- Centre gear of a robot's base drive: takes the motor's pinion and turns the input of a hollow reducer below.
- Datum: the gear's axis and the lower face of its teeth, up positive.
- Pinion: module 2.5, 25 teeth, 20°, 150 mm away, reaching from −2 to +28 mm.
- Reducer input: a Ø186 mm disc with its top at +10 mm and six M6 threads on a Ø168 circle.
- Upper bearing: bore 85 mm, 13 mm wide, inner ring from +28 mm; its outer ring must run clear.
- A fixed Ø70 mm cable tube passes through the middle.
- Peak torque 266 N m, up to 770 rpm, in grease.
- The shop can't grind teeth. The mesh must survive 0.25 mm of radial error.
- One per robot, 300 a year.

The centre distance settles the teeth: 2 × 150 / 2.5 − 25 = 95. A face of 25 mm lies wholly inside the pinion's. The tooth force is 266 / 0.119 = 2.2 kN, light for case-hardened 16MnCr5.

The underside has a recess of 186 mm, 10 mm deep, which drops over the reducer's disc and centres the gear on it. Six screws pass the 15 mm web that remains. On top, a 93 mm shoulder stops the bearing's inner ring and holds the outer ring off the web, and an 85 mm journal carries it. The 74 mm bore leaves 2 mm round the cable tube.

The blank is turned, hobbed and hardened, and its bearing journal is ground. The recess is then hard-turned true to the journal, since hardening moves a 186 mm bore by more than its fit on the disc allows. The flanks stay as hardened, so I cut the teeth 0.15 mm thin. With a pinion cut the same way, the backlash is 0.30 mm, and the mesh closes only at 0.30 / (2 tan 20°) = 0.41 mm of radial error.

The model, in CadQuery:

```python
"""J1 gear."""

import math
import cadquery as cq

CLEAR = {3: 3.4, 4: 4.5, 5: 5.5, 6: 6.6, 8: 9, 10: 11, 12: 13.5, 16: 17.5}
BACKLASH = 0.06  # of the module, off each gear's teeth, since the shop has no gear grinder


class Teeth:
    def __init__(self, module, count, start, end):
        self.module, self.count, self.start, self.end = module, count, start, end


def polar(r, angle):
    return r * math.cos(math.radians(angle)), r * math.sin(math.radians(angle))


TUBE_D = 70
J1_GEAR_TEETH = Teeth(2.5, 95, 0, 25)
J1_GEAR_Z = 370
J1_BEARING_Z = 398
J1_GEAR_RECESS, J1_GEAR_WEB = 186, 15


def tooth_gap(module, count, backlash):
    """One involute gap about +x, for a pressure angle of 20 degrees."""
    pitch = module * count / 2
    base, root, tip = pitch * math.cos(math.radians(20)), pitch - 1.25 * module, pitch + 1.2 * module
    involute = lambda r: math.tan(math.acos(base / r)) - math.acos(base / r)
    half = lambda r: math.degrees((math.pi * module + 2 * backlash) / (4 * pitch) + involute(max(r, base)) - involute(pitch))
    flanks = [[polar(r, side * half(r)) for r in (root + (tip - root) * k / 6 for k in range(7))] for side in (-1, 1)]
    return cq.Workplane("XY").spline(flanks[0]).lineTo(*flanks[1][-1]).spline(flanks[1][::-1]).close()


def tip_d(teeth):
    return teeth.module * (teeth.count + 2)


def hob(blank, teeth):
    """Spur teeth, one of them on +x."""
    gap = (
        tooth_gap(teeth.module, teeth.count, BACKLASH * teeth.module)
        .extrude(teeth.end - teeth.start)
        .translate((0, 0, teeth.start))
        .val()
    )
    gaps = (
        cq.Workplane("XY")
        .polarArray(0, 180 / teeth.count, 360, teeth.count)
        .eachpoint(lambda loc: gap.moved(loc))
    )
    return blank.cut(gaps)


J1_HUB = J1_BEARING_Z - J1_GEAR_Z

# rim and hub
gear = (
    cq.Workplane("XY")
    .circle(tip_d(J1_GEAR_TEETH) / 2)
    .extrude(J1_GEAR_TEETH.end)
    .edges("%CIRCLE")
    .chamfer(1)
    .faces(">Z")
    .workplane()
    .circle(93 / 2)
    .extrude(J1_HUB - J1_GEAR_TEETH.end)
    .faces(">Z")
    .workplane()
    .circle(85 / 2)
    .extrude(13)
    .faces(">Z")
    .edges()
    .chamfer(1)
)

# recess under the web
gear = (
    gear.faces("<Z")
    .workplane()
    .circle(J1_GEAR_RECESS / 2)
    .cutBlind(-(J1_GEAR_TEETH.end - J1_GEAR_WEB))
    .faces("<Z")
    .edges(cq.selectors.RadiusNthSelector(0))
    .chamfer(1)
)

# bore
gear = (
    gear.faces(">Z")
    .workplane()
    .hole(TUBE_D + 4)
    .edges(cq.selectors.RadiusNthSelector(0))
    .chamfer(0.5)
)

# screw holes through the web
gear = gear.faces(">Z").workplane().polarArray(168 / 2, 0, 360, 6).hole(CLEAR[6])

result = hob(gear, J1_GEAR_TEETH)
```
